Under each vane of a hydraulic pump a small piston closes a pressure chamber, so that oil presses the vane lightly on its cam. Design that piston; 24,000 are needed a year.

- Vane: 2.47 mm thick, with a notch 10.00 mm wide and 7 deep, open at the foot. The foot moves between radius 26 and 30.5 from the shaft axis, twice a turn.
- Rotor slot: 2.50 mm wide. At its root is a round hole, 4 mm across, centred at radius 25.5, in which the piston rests.
- Oil at 172 bar fills the chamber between piston and notch. Below the piston the pressure is never higher.
- The push on the vane should be 400 to 450 N.
- The piston must never touch the notch's roof or leave the notch. Play in slot and notch: 0.02 to 0.04 mm.

The push follows from the notch's width and the vane's thickness: 10 x 2.47 mm x 17.2 MPa = 425 N. So the piston can be a plain rectangular block, 9.97 mm wide and 2.47 thick, with 0.03 mm of play both ways.

Only the height is free. The block's lower edges rest in the round hole at radius 23.9. With 8.6 mm of height its top stands at 32.5. The notch's roof comes down to 33.0, which leaves about 0.5 mm. When the vane is fully out, its foot is at 30.5, and 2 mm of the block still seals in the notch.

Pressure from above holds it on the root, so it needs no fixing. It has no steps or holes, and can be blanked from tool steel strip (O1), hardened, and ground on all sides. The edges stay square to seal in the notch.

The model, in CadQuery:

```python
"""Front insert."""

import cadquery as cq

slot = 2.5  # rotor
notch_w, insert_h, slot_play = 10, 8.6, 0.03  # vanes

result = cq.Workplane("XY").box(
    notch_w - slot_play, insert_h, slot - slot_play, centered=(True, False, False))
```
